A robotic mower's drive wheel is carried and turned by this part, which joins it to a gearmotor. Distances run outwards from the gearbox's face.

- Gearmotor shaft: 10 mm across, ending at 29 mm, with a flat 1 mm deep from 10 mm outwards.
- Ball bearing 15 x 24 x 5, from 23.5 to 28.5 mm. It is pushed on from the outer end; its inner ring is 17.9 mm across at the face.
- A shaft seal's lip runs on 15 mm, between 30 and 37 mm.
- The wheel's boss reaches from 42 to 62 mm. Its hole is 14.8 mm across with two flats 11 mm apart. An M6 screw and an 18 mm washer hold it on.
- The fixed housing leaves a 24 mm bore inside the bearing.
- Torque 6.4 N m; a landing puts 350 N on the wheel's middle, at 50 mm.
- Wet grass outside, a dry gearbox inside.
- 16,000 a year.

The seal runs on this part in wet grass, so it has to be stainless; I take 303 because nearly all of it is turned. It is turned from both ends, then the flats are milled and the cross hole is drilled and tapped.

A 22 mm collar leaves 6 mm of wall for an M6 set screw on the shaft's flat, 16 mm out. Next to the bearing I step down to 17.5 mm, so that the shoulder touches only the inner ring. From there outwards nothing exceeds 15 mm, so the bearing can pass to its seat. The seat itself is a light press fit, 15 k5, because the inner ring turns under a load that stands still, and would creep if it were loose. Beyond the seat I turn the seal's track 0.02 to 0.06 mm under 15, so that the ring does not scrape it on the way.

At the bearing the wall is 2.5 mm. The landing gives 350 N × 24 mm = 8.4 N m there, about 32 MPa.

The bore ends blind, with some 10 mm of solid metal before the M6 hole, so water cannot follow the screw inwards. The end stops at 61.8 mm, 0.2 short of the boss: the washer nips the wheel, then bears on metal.

CAD program (build123d, mm):

```python
"""Wheel hub."""

import math
from build123d import *

def tan(degrees):
    return math.tan(math.radians(degrees))


WHEEL_X = 170
WHEEL_SEAT, WHEEL_FACE = 12, 32  # the ends of the wheel's boss, from its inner face
GEAR_X = 140
GEAR_SHAFT = 10
BEARING_AT = 23.5
JOURNAL_D, ABUTMENT_D, COLLAR_D, DRIVE_D, DRIVE_FLATS, HUB_SCREW = 15, 17.5, 22, 14.8, 11, 6  # wheel hub
HUB_START, HUB_SCREW_AT, COLLAR_END, HUB_BORE_END, HUB_TAP, HUB_DRILL = 8, 16, 22.5, 29.5, 16, 19
HUB_SHOULDER = WHEEL_X + WHEEL_SEAT - GEAR_X
WHEEL_END = WHEEL_X + WHEEL_FACE - GEAR_X
HUB_END = WHEEL_END - 0.2  # the washer squeezes the wheel's boss by this much, and then bears on the hub


def peg(d, wide, narrow, at=(0, 0), draft=0.5, plane=Plane.XY):
    """A round boss or core pin, d across at height wide."""
    base = Plane(plane.from_local_coords((*at, wide)), plane.x_dir, plane.z_dir * math.copysign(1, narrow - wide))
    length = abs(narrow - wide)
    return Solid.make_cone(d / 2, d / 2 - length * tan(draft), length, base) if draft else Solid.make_cylinder(d / 2, length, base)


def brick(x0, x1, y0, y1, z0, z1):
    return Solid.make_box(abs(x1 - x0), abs(y1 - y0), abs(z1 - z0), Plane((min(x0, x1), min(y0, y1), min(z0, z1))))


def cut(*shapes):
    add(shapes, mode=Mode.SUBTRACT)


with BuildPart() as hub:
    with BuildSketch(Plane.XZ):
        Polygon(
            (GEAR_SHAFT / 2 + 0.5, HUB_START), (COLLAR_D / 2 - 0.5, HUB_START), (COLLAR_D / 2, HUB_START + 0.5), (COLLAR_D / 2, COLLAR_END - 0.5), (COLLAR_D / 2 - 0.5, COLLAR_END),
            (ABUTMENT_D / 2, COLLAR_END), (ABUTMENT_D / 2, BEARING_AT), (JOURNAL_D / 2, BEARING_AT), (JOURNAL_D / 2, HUB_SHOULDER - 1),
            (DRIVE_D / 2, HUB_SHOULDER), (DRIVE_D / 2, HUB_END - 1), (DRIVE_D / 2 - 1, HUB_END), (3, HUB_END), (3, HUB_END - HUB_TAP), (2.5, HUB_END - HUB_TAP),
            (2.5, HUB_END - HUB_DRILL), (0, HUB_END - HUB_DRILL - 2.5 * tan(20)), (0, HUB_BORE_END + GEAR_SHAFT / 2 * tan(20)), (GEAR_SHAFT / 2, HUB_BORE_END), (GEAR_SHAFT / 2, HUB_START + 0.5), align=None)
    revolve(axis=Axis.Z)
    cut(*[brick(-10, 10, s * DRIVE_FLATS / 2, s * 12, HUB_SHOULDER, HUB_END) for s in (1, -1)])
    cut(peg(HUB_SCREW, 0, COLLAR_D, (0, HUB_SCREW_AT), 0, Plane.YZ))  # set screw

result = hub.part
```
